- Keeps dust out of a ball bearing and grease in, yet lets old grease out when fresh is pumped in.
- It sits on a fixed steel plate 0.6 mm thick with a 60 mm bore. The plate's inner face is 9.7 mm from the ball plane.
- It rubs on a ground steel land of 55 mm that turns at up to 500 rpm, about 1.4 m/s.
- The ball cage turns up to 9.0 mm from the ball plane.
- Outside turns a steel shield. Its back is at 12.9 mm, and at 13.8 inside a diameter of 58 mm.
- Lithium grease, -10 to 80 °C.
- A year's need is 100,000.

Nitrile rubber stands the grease and the temperature. It is moulded directly onto the plate, so nothing has to be fitted or can slip. A bead 0.8 mm thick wraps the plate's inner edge and runs 2.5 mm over its outer face. The inner face stays flush, clear of the cage.

The lip is 0.8 mm thick and leans outward at 42 degrees. Pressure from inside therefore lifts it, while dirt from outside pushes it down. A notch at its root forms a waist where it hinges.

Its free edge is 54.4 mm across, so it presses on the land with 0.3 mm of squeeze a side, 15% of its 2 mm reach. The free tip stands 12.1 mm from the ball plane. On the land it is bent out to about 12.3, which leaves 1.5 mm to swing before it meets the shield.

The part in FreeCAD (millimetres):

```python
"""Seal lip. A bead on the plate's inner edge, and a lip that hinges at its waist and swings out toward the steel shield to let old grease pass.

z = 0 is the plate's inner face, 9.7 mm from the ball plane; z runs outward, toward the shield.
"""

import math
import FreeCAD as App
import Part
from FreeCAD import Vector

LAND_D = 55
PLATE_BORE = 60
PLATE_SHEET = 0.6
RUBBER, BOND_WIDTH, LIP_LEAN, LIP_SQUEEZE = 0.8, 2.5, 42, 0.3
LIP_REACH = (PLATE_BORE - LAND_D) / 2 - RUBBER + LIP_SQUEEZE
LIP_EDGE = Vector(LAND_D / 2 - LIP_SQUEEZE, 0, LIP_REACH * math.tan(math.radians(LIP_LEAN)))
LIP_CORNER = LIP_EDGE + App.Rotation(Vector(0, 1, 0), LIP_LEAN).multVec(Vector(0, 0, RUBBER))


def tan(degrees):
    return math.tan(math.radians(degrees))


bore, top = PLATE_BORE / 2, PLATE_SHEET + RUBBER
waist = Vector(LIP_CORNER.x + (LIP_CORNER.z - RUBBER) / tan(LIP_LEAN), 0, RUBBER)

# Round at the waist, tangent to the bead and to the lip
radius = RUBBER / 4
to_bead = (Vector(bore, 0, top) - waist).normalize()
to_lip = (LIP_CORNER - waist).normalize()
half_angle = to_bead.getAngle(to_lip) / 2
setback = radius / math.tan(half_angle)
bead_end = waist + to_bead * setback
lip_end = waist + to_lip * setback
middle = waist + (to_bead + to_lip).normalize() * (radius / math.sin(half_angle) - radius)

outline = Part.makePolygon([
    lip_end, LIP_CORNER, LIP_EDGE,
    Vector(bore - RUBBER, 0, 0), Vector(bore, 0, 0), Vector(bore, 0, PLATE_SHEET),
    Vector(bore + BOND_WIDTH, 0, PLATE_SHEET), Vector(bore + BOND_WIDTH, 0, top),
    Vector(bore, 0, top), bead_end,
])
waist_round = Part.Arc(bead_end, middle, lip_end).toShape()
section = Part.Face(Part.Wire(outline.Edges + [waist_round]))
seal = section.revolve(Vector(0, 0, 0), Vector(0, 0, 1), 360)

result = seal
Part.show(result)
```
